Design the shaft that joins a gearbox to the drive wheel of a field robot. Positions are in mm outward from the bearing housing's flange face.

- Gearbox: hollow output, bore 25, from −115 to −2; key 8 × 7 × 56 centred at −50.
- Two 6205 bearings, bore 25, at 3 to 18 and 32 to 47, with a loose spacer between their inner rings. The shaft must locate both rings.
- Lip seal for a 32 shaft, at 49 to 56.
- Wheel hub: bore 25, from 58 to 92; key 8 × 7 × 28 centred at 75; held by a washer and M10 bolt on the end.
- Torque: 65 N m, peak 130, at 60 rpm.
- Wheel plane at 121: 500 N up, and 400 N sideways at 220 radius.
- Mud and wet grass outside the seal; 120 a year.

One shaft must carry torque, bending and a seal. It is turned from C45 and keyseated, with its journals ground and masked during zinc plating.

A 32 mm collar from 47 to 58 does three jobs: it stops the outer bearing, carries the seal lip and gives the hub a face to clamp against. A circlip groove, Ø23.9 and 1.3 wide, ends at 3 and holds the inner bearing.

Bearing journals are 25.01 mm for a light press. The gearbox and hub seats are 24.96, so both slide on. The shaft stops at 91.5, half a millimetre inside the hub, so the washer clamps the hub and not the shaft.

The hub keyseat is the weakest section. About 118 N m of bending gives 95 MPa and 130 N m of torque 47 MPa, together 125 MPa against roughly 305 MPa yield. The bending reverses every turn, so fatigue is to be tested. The shaft meets both ends of the collar, at 47 and 58, in a 0.6 mm radius, because about 80 MPa of reversing bending would start a crack in a sharp corner. The bearing's 1 mm corner and the hub's 0.8 mm chamfer clear it. Both ends are tapped M10, 24 deep.

The part in CadQuery (millimetres):

```python
"""Axle."""

import cadquery as cq

B6205 = (25, 52, 15, 33.6)
JOURNAL_FIT = 0.01
CART_PILOT = 3
SPACER_L, SEAL = 14, (32, 47, 7)
BEARING_Z = (CART_PILOT, CART_PILOT + B6205[2] + SPACER_L)
SHOULDER_Z = BEARING_Z[1] + B6205[2]
HUB_Z = 58
HUB_END = 92
AXLE_D = 25
AXLE_SLIP = 24.96
AXLE_START = -85
AXLE_TAP = (10, 24)
COLLAR_R = 0.6  # in the corners at both ends of the collar, against fatigue; clears the bearing's corner and the hub's chamfer
CLIP_GROOVE, CLIP_W = 23.9, 1.3  # DIN 471
KEY_W = 8
KEY_H = 7
KEY_DEPTH = 4
HUB_KEY, DRIVE_KEY = (75, 28, AXLE_D), (-50, 56, AXLE_D)  # middle, length, shaft

AXLE = [(0, AXLE_START), (AXLE_SLIP / 2, AXLE_START), (AXLE_SLIP / 2, 0), ((AXLE_D + JOURNAL_FIT) / 2, 1), ((AXLE_D + JOURNAL_FIT) / 2, SHOULDER_Z), (SEAL[0] / 2, SHOULDER_Z),
        (SEAL[0] / 2, HUB_Z), (AXLE_SLIP / 2, HUB_Z), (AXLE_SLIP / 2, HUB_END - 0.5), (0, HUB_END - 0.5)]


def groove(shaft, d, start, end):
    """Cuts a shaft down to d."""
    return shaft.cut(cq.Workplane("XY", origin=(0, 0, start)).circle(d).circle(d / 2).extrude(end - start))


def shaft_ends(shaft, hub_key):
    """Cuts a shaft's two keyseats and the tapped holes in its ends."""
    for middle, length, d in (hub_key, DRIVE_KEY):
        seat = cq.Workplane("YZ", origin=(d / 2 - KEY_DEPTH, 0, 0)).moveTo(0, middle).slot2D(length, KEY_W, 90).extrude(KEY_H)
        shaft = shaft.cut(seat)
    for end in ("<Z", ">Z"):
        shaft = shaft.faces(end).workplane(origin=(0, 0, 0)).hole(*AXLE_TAP)
    return shaft


axle = (
    cq.Workplane("XZ")
    .polyline(AXLE)
    .close()
    .revolve(360, (0, 0, 0), (0, 1, 0))
    .faces("<Z or >Z")
    .edges()
    .chamfer(1)
    .edges(cq.selectors.RadiusNthSelector(-1))
    .edges(">Z")
    .chamfer(1)
    .edges("%CIRCLE")
    .filter(lambda e: SHOULDER_Z - 1 < e.Center().z < HUB_Z + 1 and e.radius() < AXLE_D / 2 + 1)
    .fillet(COLLAR_R)
)
axle = groove(axle, CLIP_GROOVE, CART_PILOT - CLIP_W, CART_PILOT)
axle = shaft_ends(axle, HUB_KEY)

result = axle
```
